- Hangs a suction pad on the ball end of its stem, so that the pad can swivel.
- Datum: the pad's sealing face; z up.
- Ball: 28 mm, centred at z = 42, on a 16 mm stem that tilts 10 degrees each way. A 19.5 mm shoulder higher on the stem must pass through during assembly.
- A bronze seat lies over the ball: 35.9 mm outside, with its top at z = 50. It goes in from below.
- The pad's core has its top at z = 33, with a centring pocket 44 mm wide and 2.5 mm deep, and four M6 threads on a 78 mm circle.
- Pull: up to 1.8 kN. If the seat fails, the ball must not come out.
- 480 a year.

The hub is a round cap that encloses the ball and carries the core below it, so it is turned from S355 bar. Socket and spigot are cut in one chucking, which keeps the ball in the pad's centre.

The socket is 36 mm wide and ends at z = 50 under a 5 mm roof. The pull presses the bronze seat against this roof; sheared round the socket's edge, it sees only 1800 / (π x 36 x 5) = 3 MPa.

The mouth in the roof is 21 mm. The stem's neck reaches its rim at 10 degrees, the 19.5 mm shoulder passes, and the 28 mm ball can't, even with no seat left.

Below, a 43.9 mm spigot, 2.3 mm long, centres the hub without touching the pocket's floor. The 94 mm flange is 5 mm thick and has four 6.6 mm holes, drilled in a jig. The 64 mm dome leaves room for the screw heads.

The part in build123d (millimetres):

```python
"""Pad hub."""

import math
from collections import namedtuple
from build123d import *

PX = (1, 0, 0)
PY = (0, 1, 0)
UP = (0, 0, 1)
ON_BASE = (Align.CENTER, Align.CENTER, Align.MIN)
Bore = namedtuple("Bore", "at along d depth thread length blind", defaults=(None, 0, False))
EDGE = 0.5
STEM_D = 16
BALL_Z = 42
BALL_PLAY = 0.1
SWIVEL = 10
HUB_D, HUB_TOP, HUB_R, HUB_FLANGE, HUB_FLANGE_T, HUB_PCD = 64, 55, 12, 94, 5, 78
SPIGOT_D = 44
SPIGOT_PLAY = 0.1
SPIGOT_LENGTH = 2.3
INSERT_D, INSERT_TOP = 36, 50
PAD_TOP = 33
HUB_SCREWS = [(HUB_PCD / 2 * math.cos(a), HUB_PCD / 2 * math.sin(a)) for a in map(math.radians, range(45, 360, 90))]
HUB_HOLES = [Bore((x, y, PAD_TOP), UP, 6.6, HUB_FLANGE_T) for x, y in HUB_SCREWS]


def outline(points, plane=Plane.XY):
    """A closed outline through (u, v) corners; a third number rounds that corner."""
    with BuildSketch(plane) as sketch:
        with BuildLine():
            Polyline(*[p[:2] for p in points], close=True)
        make_face()
        for u, v, radius in (p for p in points if len(p) == 3):
            fillet(sketch.vertices().sort_by_distance((u, v, 0))[0], radius)
    return sketch.sketch


def facing(at, way, x_dir=None):
    """Places a piece with its z along way."""
    return Plane(at, x_dir=x_dir or (PY if way[0] else PX), z_dir=way).location


def rod(d, at, way, length, mode=Mode.ADD):
    with Locations(facing(at, way)):
        Cylinder(d / 2, length, align=ON_BASE, mode=mode)


def drill(holes):
    """Cuts the holes; a blind one ends in the point of a 118 degree drill."""
    for hole in holes:
        rod(hole.d, hole.at, hole.along, hole.depth, Mode.SUBTRACT)
        if hole.blind:
            with Locations(facing(Vector(hole.at) + Vector(hole.along) * hole.depth, hole.along)):
                Cone(hole.d / 2, 0, 0.3 * hole.d, align=ON_BASE, mode=Mode.SUBTRACT)
        if hole.thread:
            rod(hole.thread.d, hole.at, hole.along, hole.length, Mode.SUBTRACT)


MOUTH_R = (STEM_D / 2 + BALL_PLAY) / math.cos(math.radians(SWIVEL)) + (HUB_TOP - BALL_Z) * math.tan(math.radians(SWIVEL))
HUB_FOOT = PAD_TOP - SPIGOT_LENGTH
SPIGOT_R = (SPIGOT_D - SPIGOT_PLAY) / 2
HUB_UNDERSIDE = [(SPIGOT_R - EDGE, HUB_FOOT), (SPIGOT_R, HUB_FOOT + EDGE), (SPIGOT_R, PAD_TOP), (HUB_FLANGE / 2, PAD_TOP), (HUB_FLANGE / 2, PAD_TOP + HUB_FLANGE_T - 1)]
HUB_DOME = [(MOUTH_R, HUB_TOP), (HUB_D / 2, HUB_TOP, HUB_R), (HUB_D / 2, PAD_TOP + HUB_FLANGE_T, 1), (HUB_FLANGE / 2 - 1, PAD_TOP + HUB_FLANGE_T)]
HUB_SOCKET = [(INSERT_D / 2 + EDGE, HUB_FOOT), (INSERT_D / 2, HUB_FOOT + EDGE), (INSERT_D / 2, INSERT_TOP), (MOUTH_R + 1.5, INSERT_TOP), (MOUTH_R, HUB_TOP - 1)]

with BuildPart() as hub:
    revolve(outline([*HUB_UNDERSIDE, *reversed(HUB_DOME), *reversed(HUB_SOCKET)], Plane.XZ))
    drill(HUB_HOLES)

result = hub.part
```
